The side of a treatment cart needs a white panel with a stop button and room for fingers behind a push handle. Coordinates: x rearward, z above the floor; seen from outside, x runs to the left.

- Corners (radius), to match its surround: −190, 160 (20); 242, 160 (20); 242, 635 (90, hollow); 412, 700 (14); 415, 772 (62); 283, 844 (50); 54, 844 (60); −190, 704 (130).
- M4 screws: 178, 829; −103, 736; 396, 742; 226, 400; −174, 400; 226, 200; −174, 200.
- Stop button, hole 22.3, at 0, 700; posts support the panel 34 mm either side.
- Handle at 108, 782 and 268, 782, on 16 mm steel-backed sleeves that end 18 mm behind the panel's back. The grip is 22 mm in front of their ends.
- A steel plate lies 38 mm behind the panel.
- Cooling air enters round 105, 432; fingers must not.
- 400 a year.

The handle's grip stands barely in front of the panel, so the fingers need a hollow. I make it 21 mm deep, with its floor level with the sleeves' ends. That gives the full 22 mm behind the grip. Below the handle it runs out in a long slope, so a hand slides in from underneath.

A hollow in a large sheet calls for thermoforming. The panel is ABS, 3 mm thick, formed with its show face on the tool so that this face comes out true. The hollow's sides lean at least 25° and leave the tool freely. Outline and holes are routed. A 3 mm sheet can't follow sharp edges: it would bridge the hollow's rim and thin over the edge round its floor. So both have a radius of 3 mm on the show face, as much as the sheet is thick. On the back, the edge round the floor has 6 mm, so the wall stays even through the bend. The floor reaches down to 710 and has wide lower corners; with small ones close under the handle, the folds that run from them down the slope would be sharper than the sheet can follow.

The handle must not pull on plastic. Its sleeves pass through 16.6 mm holes and carry the load to the steel behind.

Air enters through 4 mm holes, staggered at 11 mm within a circle of 64 mm radius. They are too small for a finger. The stop button has its 22.3 mm hole.

The part in FreeCAD (millimetres):

```python
"""Far side panel. The sizes below take x rearward; the finished part is mirrored, so its x runs forward. y is the height above the floor; z = 0 is the panel's back, and +z points outward."""

import math
import FreeCAD as App
import Part
from FreeCAD import Vector

CLEAR = {2.5: 2.7, 3: 3.4, 4: 4.5, 5: 5.5, 6: 6.6, 8: 9}
OUTLINE = ((-190, 160, 20), (242, 160, 20), (242, 635, 90), (412, 700, 14), (415, 772, 62), (283, 844, 50), (54, 844, 60), (-190, 704, 130))
PANEL_THICK = 3
PANEL_SCREWS = ((178, 829), (-103, 736), (396, 742), (226, 400), (-174, 400), (226, 200), (-174, 200))
SCOOP_MOUTH = ((150, 646, 45), (204, 646, 45), (302, 760, 50), (298, 809, 16), (84, 809, 16), (84, 740, 60))
SCOOP_FLOOR = ((141.34, 710, 40), (231.263, 710, 40), (288, 776, 20), (286.122, 799, 8), (95, 799, 8), (95, 776, 20))  # its sides are parallel to the mouth's, and its lower corners wide, so that the bends run smoothly round them
SCOOP_DEEP = 21
SCOOP_BEND = 3  # radius on the show face, at the rim and round the floor
HANDLE_AT = (188, 782)
HANDLE_SPAN = 160
HANDLE_SPACER_D = 16
STOP_AT = (0, 700)
STOP_HOLE = 22.3
VENT_AT, VENT_R, VENT_HOLE, VENT_PITCH = (105, 432), 64, 4, 11


def staggered(radius, pitch):
    """A round field of holes, row by row."""
    n = int(radius / pitch * 1.2) + 1
    spots = [((i + k % 2 / 2) * pitch, k * pitch * math.sqrt(3) / 2) for k in range(-n, n + 1) for i in range(-n, n + 1)[::1 if k % 2 else -1]]
    return [p for p in spots if math.hypot(*p) <= radius]


def corners_of(outline, grow=0):
    """For each corner of a counter-clockwise outline, grown outward: where its arc starts, its middle, its end, and its radius (negative if hollow)."""
    out = []
    for before, here, after in zip(outline[-1:] + outline[:-1], outline, outline[1:] + outline[:1]):
        p = Vector(here[0], here[1], 0)
        a = (p - Vector(before[0], before[1], 0)).normalize()
        b = (Vector(after[0], after[1], 0) - p).normalize()
        turn = math.atan2(a.cross(b).z, a.dot(b))
        outward = Vector(a.y + b.y, -a.x - b.x, 0).normalize()
        p = p + outward * (grow / math.cos(turn / 2))
        r = math.copysign(max(here[2] + math.copysign(1, turn) * grow, min(here[2], 6)), turn)
        leg = r * math.tan(turn / 2)
        out.append((p - a * leg, p - outward * (r / math.cos(turn / 2) - r), p + b * leg, r))
    return out


def rounded_wire(outline, grow=0, z=0):
    arcs, lift = corners_of(outline, grow), Vector(0, 0, z)
    edges = []
    for arc, after in zip(arcs, arcs[1:] + arcs[:1]):
        start, middle, end = [p + lift for p in arc[:3]]
        edges.append(Part.Arc(start, middle, end).toShape())
        edges.append(Part.LineSegment(end, after[0] + lift).toShape())
    return Part.Wire(edges)


def rounded_face(outline, grow=0, z=0):
    return Part.Face(rounded_wire(outline, grow, z))


HANDLE_SCREWS = [(HANDLE_AT[0] + side * HANDLE_SPAN / 2, HANDLE_AT[1]) for side in (-1, 1)]


def scoop(outer):
    """The hollow for the fingers behind the handle, or the bulge that it makes on the panel's back."""
    grow, top, bend = (PANEL_THICK / 2, 0, SCOOP_BEND + PANEL_THICK) if outer else (0, PANEL_THICK, SCOOP_BEND)
    floor = top - SCOOP_DEEP
    body = Part.makeLoft([rounded_wire(SCOOP_MOUTH, grow, top), rounded_wire(SCOOP_FLOOR, grow, floor)], True, True)
    return body.makeFillet(bend, [e for e in body.Edges if e.CenterOfMass.z < floor + 0.01])


VENTS = [(x + VENT_AT[0], y + VENT_AT[1]) for x, y in staggered(VENT_R, VENT_PITCH)]
PANEL_HOLES = ((PANEL_SCREWS, CLEAR[4]), (HANDLE_SCREWS, HANDLE_SPACER_D + 0.6), (VENTS, VENT_HOLE), ([STOP_AT], STOP_HOLE))


def make_near_side_panel():
    panel = rounded_face(OUTLINE).extrude(Vector(0, 0, PANEL_THICK))
    panel = panel.fuse(scoop(True)).cut(scoop(False))
    show_face = max(panel.Faces, key=lambda f: f.CenterOfMass.z)
    rim = min(show_face.Wires, key=lambda w: w.BoundBox.DiagonalLength)
    panel = panel.makeFillet(SCOOP_BEND, rim.Edges)  # the hollow's rim
    holes = []
    for spots, d in PANEL_HOLES:
        for x, y in spots:
            holes.append(Part.makeCylinder(d / 2, SCOOP_DEEP + PANEL_THICK + 2, Vector(x, y, -SCOOP_DEEP - 1)))
    return panel.cut(holes)


piece = make_near_side_panel()

result = piece.mirror(Vector(0, 0, 0), Vector(1, 0, 0))
Part.show(result)
```
